To tension the track of a vehicle's flipper, an M8 bolt draws a sliding block, and with it the tip wheel's axle, outward along the arm; this bracket on the arm's outer face gives that bolt its abutment and the block its sliding face. From the flipper's pivot, the arm ends at 324 mm, 76 mm wide, with two M6 threads at 248 mm, 19 mm either side of the centre line, and the axle's M10 bolt moves between 251 and 279 mm. The block is 22.2 mm wide and 19 mm thick, reaches 30 mm beyond the M10 bolt, and has the M8 bolt's axis at half its thickness. Tensioning pulls with about 600 N, the M10 bolt then clamps the wheel, grit is about, and 240 brackets are needed a year.

A sliding face and an abutment at right angles to it make an angle bracket: one laser-cut blank with one bend, in 3.04 mm S235.

The flat part runs from 238 mm to the arm's end and is 56 mm wide, enough for the two M6 screws. An 11 mm slot lets the M10 bolt travel its 28 mm, and the block bears 5.6 mm on each side of it. Beyond the slot the plate narrows to a 24 mm lug, 22 mm high.

The M8 bolt pulls 11 mm above the plate's middle. At 600 N that is 6.6 N m on a section of 24 x 3.04 mm, or 179 MPa, below the steel's 235 MPa. The lug isn't sized for the track's driving pull; the clamped M10 bolt takes that.

The lug's 9 mm hole starts only 1 mm above the bend, which would pull it oval, so it is drilled afterwards. At full travel the block still stops 12 mm short of the lug.

The model, in CadQuery:

```python
"""Tip plate."""

import cadquery as cq

FLIPPER_L = 271  # pivot to tip wheel
TIP_SLACK = 20
TAKE_UP = 8  # outward, for a run-in track: 1.4 % of the flipper track's length
SHEET = 3.04
SHEET_BEND = 4
CLEAR = {3: 3.4, 4: 4.5, 5: 5.5, 6: 6.6, 8: 9, 10: 11}  # clearance holes
ARM_L = 324
TIP_SLOT, TIP_TRAVEL = FLIPPER_L + (TAKE_UP - TIP_SLACK) / 2, TIP_SLACK + TAKE_UP  # middle and length of the slots
TIP_PLATE_L, TIP_PLATE_W, TIP_LUG, TIP_LUG_W, TIP_TAPER = 86, 56, 22, 24, 24
TIP_SCREWS = [(248, -19), (248, 19)]
PULL = (41, 22.225, 19.05)

start, inside, bend = ARM_L - TIP_PLATE_L, ARM_L - SHEET, ARM_L - SHEET - SHEET_BEND - 1

plate = (
    cq.Workplane("XZ")
    .polyline([(start, 0), (ARM_L, 0), (ARM_L, TIP_LUG), (inside, TIP_LUG), (inside, SHEET), (start, SHEET)])
    .close()
    .extrude(TIP_PLATE_W / 2, both=True)
    .edges(cq.selectors.NearestToPointSelector((inside, 0, SHEET)))
    .fillet(SHEET_BEND)
    .edges(cq.selectors.NearestToPointSelector((ARM_L, 0, 0)))
    .fillet(SHEET_BEND + SHEET)
)

# it narrows to the lug
half = [(start, TIP_PLATE_W / 2), (bend - TIP_TAPER, TIP_PLATE_W / 2), (bend, TIP_LUG_W / 2), (ARM_L, TIP_LUG_W / 2)]
outline = (
    cq.Workplane("XY")
    .polyline([(x, -y) for x, y in half] + half[::-1])
    .close()
    .extrude(TIP_LUG)
    .edges("|Z and <X")
    .fillet(3)
)
slot = cq.Workplane("XY").center(TIP_SLOT, 0).slot2D(TIP_TRAVEL + CLEAR[10], CLEAR[10]).extrude(TIP_LUG)
screws = cq.Workplane("XY").pushPoints(TIP_SCREWS).circle(CLEAR[6] / 2).extrude(TIP_LUG)
pull = cq.Workplane("YZ", origin=(ARM_L, 0, SHEET + PULL[2] / 2)).circle(CLEAR[8] / 2).extrude(-SHEET)

result = plate.intersect(outline).cut(slot).cut(screws).cut(pull)
```
